A gloved thumb tilts this wheel to raise or lower a pipette's volume setting, and springs centre it. Heights are from the cap below, in mm.
- Column: 7 across; seat 8.8 across at 3.5; head above 5.7, 10.4 over its corners.
- Button in the middle: 16.4 across, comes down to 6.0.
- Two torsion springs: coils to radius 5.4, arms 20° either side of rear, reaching radius 9.6. The light one's arms lie at 2.95 and 4.1, the stiff one's at 0.4 and 1.95. The light one acts at once, the stiff one after 8°.
- Cap's spring anchor: between the arms, to radius 7.5, 4.25 high.
- Cap's posts: 3.6 across, 3.5 high, at x ±7.8; they end the turn at ±25°.
- Two 3 x 3 magnets for a sensor below: underside at 0.2, radius 7.8, 35.3° either side of front.
- Socket hood: 12.3 behind the axis.
- At most 5 N at the rim; 70% ethanol; 10,000 a year.

The user should feel two stages, slow and fast, so the wheel has to pick up two springs one after the other. It does this with a stepped block behind the axis. The upper step fills the space between the light spring's arms and moves one at once. The lower step is 8° narrower on each side, so the stiff spring joins in later. A 0.5 mm chamfer on the upper step helps it down between the arms at assembly.

The wheel is moulded in PA6, which is tough and wears well against steel arms. A web 1.1 mm thick turns round the column with 0.1 mm of clearance and has 0.2 mm of play under its head.

Each magnet is pressed into a boss 4.4 mm across, where six flats crush by 0.1 mm and take up tolerance. The same bosses meet the cap's posts at 25°, with 5 x 11.3 / (7.8 x cos 14.9°) = 7.5 N at most.

The rim is 22.6 mm across, 1 mm clear of the hood. Twelve notches give a glove some grip.

The model, in CadQuery:

```python
"""Wheel."""

from math import asin, cos, degrees, radians, sin
import cadquery as cq

DRAFT = 0.6
SIDES = (-1, 1)
WHEEL_D = 22.6
WHEEL_H = 7.2
NOTCHES = 12
BUTTON_D = 16.4
WHEEL_SOFT = 8
WHEEL_TURN = 25
ARBOR_D, ARBOR_H, WEB_Z = 8.8, 3.5, (4.4, 5.5)
COLUMN_D = 7
ARM_R = 9.6
ARM_ANGLE = 20
ARM_ROOM = 0.3
STEP_Z = 2.45
STEP_CHAMFER = 0.5
STOP_R, STOP_D, MAGNET_BOSS, MAGNET_D = 7.8, 3.6, 4.4, 3  # one magnet has north down, the other south
MAGNET_ANGLE = 90 - WHEEL_TURN - 2 * degrees(asin((STOP_D + MAGNET_BOSS) / 4 / STOP_R))
MAGNETS = [(s * STOP_R * sin(radians(MAGNET_ANGLE)), -STOP_R * cos(radians(MAGNET_ANGLE))) for s in SIDES]


def level(z):
    return cq.Workplane("XY", origin=(0, 0, z))


def wedge(z, inner, outer, angle):
    """The outline of a block behind the column, between two wires that lie at plus and minus angle."""

    def corner(radius, side):
        a = radians(angle) - asin(ARM_ROOM / radius)
        return side * radius * sin(a), radius * cos(a)

    return (
        level(z)
        .moveTo(*corner(inner, -1))
        .threePointArc((0, inner), corner(inner, 1))
        .lineTo(*corner(outer, 1))
        .threePointArc((0, outer), corner(outer, -1))
        .close()
    )


r, well, (under, over) = WHEEL_D / 2, BUTTON_D / 2 + 0.2, WEB_Z
wheel = (
    cq.Workplane("XZ")
    .moveTo(r, 0.2)
    .lineTo(r - 0.3, 4)
    .tangentArcPoint((well + 0.4, WHEEL_H), relative=False)
    .lineTo(well, WHEEL_H)
    .lineTo(well, over)
    .lineTo(COLUMN_D / 2 + 0.1, over)
    .lineTo(COLUMN_D / 2 + 0.12, ARBOR_H)
    .lineTo(ARBOR_D / 2, ARBOR_H)
    .lineTo(ARBOR_D / 2, under)
    .lineTo(r - 1.45, under)
    .lineTo(r - 1.35, 0.2)
    .close()
    .revolve(360, (0, 0, 0), (0, 1, 0))
)

steps = [(STEP_Z, ARM_ANGLE - degrees(STEP_CHAMFER / ARM_R)), (STEP_Z + STEP_CHAMFER, ARM_ANGLE), (under, ARM_ANGLE)]
block = cq.Solid.makeLoft([wedge(z, 7.8, r - 1, angle).val() for z, angle in steps], True)
wheel = wheel.union(cq.Workplane(obj=block))
wheel = wheel.union(wedge(0.2, 7.8, r - 1, ARM_ANGLE - WHEEL_SOFT).extrude(STEP_Z - 0.2))

wheel = wheel.union(level(0.2).pushPoints(MAGNETS).circle(MAGNET_BOSS / 2).extrude(under - 0.2, taper=-DRAFT))
# six flats that crush on the magnet
wheel = wheel.cut(
    level(0.2).pushPoints(MAGNETS).polygon(6, (MAGNET_D - 0.2) / cos(radians(30))).extrude(MAGNET_D)
)

notch = (
    cq.Workplane("XZ")
    .polyline([(r - 0.65, 4.4), (r, 4.2), (r, WHEEL_H), (r - 2.1, WHEEL_H), (r - 1.2, 6)])
    .close()
    .extrude(0.45, both=True)
)
for i in range(NOTCHES):
    wheel = wheel.cut(notch.rotate((0, 0, 0), (0, 0, 1), i * 360 / NOTCHES))

result = wheel
```
